This part joins thigh and shin in the rigid leg of an indoor table-top humanoid and should look like a knee, although it never bends. Measured from its centre on the leg's axis, the hollow thigh starts 35 mm above (94 x 84 mm outside, 10 mm corners) and the hollow shin ends 36 mm below (100 x 84 mm, 12 mm corners); both have 3 mm walls and a 2.4 mm web from front to back in the middle plane, and an M6 rod along the axis clamps the stack with 690 N, to which weight and a leaning child add up to 180 N. A box stands 50 mm behind the axis, the other leg's axis is 162 mm away, and 14 knees are needed a year.

The clamp load runs down the walls, so the knee is a hollow PETG print with 3 mm walls that continue those of its neighbours. At the smaller end they have about 990 mm²: 870 / 990 = 0.9 MPa, low enough to limit creep. It is printed upright.

A lip at each end, 2 mm thick and 5 mm long, enters thigh or shin with 0.5 mm of play a side and locates it. The lips are slotted 2.9 mm wide at front and back to pass the neighbours' webs. The middle stays open for the rod.

The look of a joint comes from the outside. A part-round roll stands 17 mm proud of the front and is hollowed from within. Side cheeks carry 36 mm discs, 112 mm apart over their faces. The back stays at 42 mm, 8 mm clear of the box.

The model, in build123d:

```python
"""Knee."""

import math
from build123d import *

WALL = 3                         # of all shells
FIT = 0.25                       # a side, between printed pieces
HIP_Z = 122
KNEE_TOP = 35
KNEE_LOW = -36
THIGH_ROWS = [(KNEE_TOP, -47, 47, -42, 42, 10), (HIP_Z, -45, 45, -42, 44, 10)]
KNEE_ROWS = [(KNEE_LOW, -50, 50, -42, 42, 12), THIGH_ROWS[0]]
KNEE_ROLL_R, KNEE_ROLL_Y, KNEE_ROLL_HALF = 45, -14, 44
KNEE_CHEEK = [(45, KNEE_LOW), (55, KNEE_LOW), (53, 18), (45, KNEE_TOP - 1)]
KNEE_DISC_D, KNEE_DISC_Z, KNEE_DISC_OUT = 36, 8, 56
X, Y, Z = Vector(1, 0, 0), Vector(0, 1, 0), Vector(0, 0, 1)
SIDES = (1, -1)
LIP = (2, 5)
RIB = 2.4
ADD = Mode.ADD
CUT = Mode.SUBTRACT
ON_END = (Align.CENTER, Align.CENTER, Align.MIN)
FAR = 400                        # beyond any piece
ALL = (-FAR, FAR)


def outline(points):
    """A closed wire through corners (u, v) or (u, v, radius)."""
    corners, spots = [Vector(p[0], p[1]) for p in points], []
    for k, p in enumerate(points):
        here = corners[k]
        a, b = (corners[k - 1] - here).normalized(), (corners[(k + 1) % len(points)] - here).normalized()
        r, half = (p[2] if len(p) > 2 else 0), math.acos(max(-1, a.dot(b))) / 2
        run = r / math.tan(half)
        spots.append((here + a * run, here + (a + b).normalized() * (r / math.sin(half) - r), here + b * run) if r else (here,))
    edges = []
    for spot, after in zip(spots, spots[1:] + spots[:1]):
        if len(spot) > 1:
            edges.append(Edge.make_three_point_arc(*spot))
        edges.append(Edge.make_line(spot[-1], after[0]))
    return Wire(edges)


def oblong(us, vs, r=0):
    return [(us[0], vs[0], r), (us[1], vs[0], r), (us[1], vs[1], r), (us[0], vs[1], r)]


def span(half, middle=0):
    return middle - half, middle + half


def both(half):
    """A whole outline from its half on +u."""
    return [*half, *((-p[0], *p[1:]) for p in reversed(half))]


def slab(axis, points, ends):
    """An outline drawn out along an axis; its corners are (y, z) along x, (x, z) along y, (x, y) along z."""
    plane, way = {"x": (Plane.YZ, X), "y": (Plane.XZ, Y), "z": (Plane.XY, Z)}[axis]
    return Solid.extrude(Pos(way * ends[0]) * (plane * Face(outline(points))), way * (ends[1] - ends[0]))


def pegs(d, places, way, length, mode=ADD):
    """Round bosses or holes that start at the places and run along the way."""
    with Locations(*(Plane(at, z_dir=way) for at in places)):
        Cylinder(d / 2, length, align=ON_END, mode=mode)


def spigot(d, at, way, length, lead_in=0.5):
    """A round peg with a chamfer at its tip."""
    pegs(d, [at], way, length - lead_in)
    with Locations(Plane(Vector(at) + way * (length - lead_in), z_dir=way)):
        Cone(d / 2, d / 2 - lead_in, lead_in, align=ON_END)


def skin(rows, wall=0, past=(0, 0), ruled=False):
    """A loft along z through rounded oblongs; with a wall, the room inside it. Its first and last rows move out by past."""
    out = math.copysign(1, rows[-1][0] - rows[0][0])
    shifts = [-out * past[0], *[0] * (len(rows) - 2), out * past[1]]
    return Solid.make_loft([Pos(0, 0, z + dz) * outline(oblong((x0 + wall, x1 - wall), (y0 + wall, y1 - wall), max(r - wall, 1)))
                            for (z, x0, x1, y0, y1, r), dz in zip(rows, shifts)], ruled)


def lip(row, way):
    """A lip on a leg section's end that enters the next one; a slot clears that one's rib."""
    z, x0, x1, y0, y1, r = row
    ring = lambda inset: oblong((x0 + inset, x1 - inset), (y0 + inset, y1 - inset), r - inset)
    root, tip = sorted((z, z - 4 * way)), sorted((z, z + LIP[1] * way))
    inner = slab("z", ring(WALL + 2 * FIT + LIP[0]), ALL)
    add(slab("z", ring(1.5), root) - inner)
    add(slab("z", ring(WALL + 2 * FIT), tip) - inner - slab("z", oblong(span(RIB / 2 + FIT), ALL), ALL))


within = slab("z", oblong(ALL, (-FAR, -20)), (KNEE_LOW, KNEE_TOP))
roll = lambda wall: Solid.revolve(Face(outline(both([(KNEE_ROLL_HALF - wall, 0), (KNEE_ROLL_HALF - wall, KNEE_ROLL_R - wall - 4), (KNEE_ROLL_HALF - 10, KNEE_ROLL_R - wall)]))), 360, Axis.X)
with BuildPart() as p:
    add(skin(KNEE_ROWS))
    add(Pos(0, KNEE_ROLL_Y, 0) * roll(0) & within)
    add(slab("y", both(KNEE_CHEEK), span(29)) & slab("x", oblong(span(28), (KNEE_LOW - 9, KNEE_TOP - 2), 8), ALL))
    for s in SIDES:
        spigot(KNEE_DISC_D, (0, 0, KNEE_DISC_Z), s * X, KNEE_DISC_OUT, 1.5)
    add(skin(KNEE_ROWS, WALL, past=(1, 1)), mode=CUT)
    add(Pos(0, KNEE_ROLL_Y, 0) * roll(WALL) & slab("z", oblong(span(KNEE_ROLL_HALF - 8), (-FAR, -20)), (KNEE_LOW + 7, KNEE_TOP - 6)), mode=CUT)
    lip(KNEE_ROWS[0], -1)
    lip(KNEE_ROWS[1], 1)

result = p.part
```
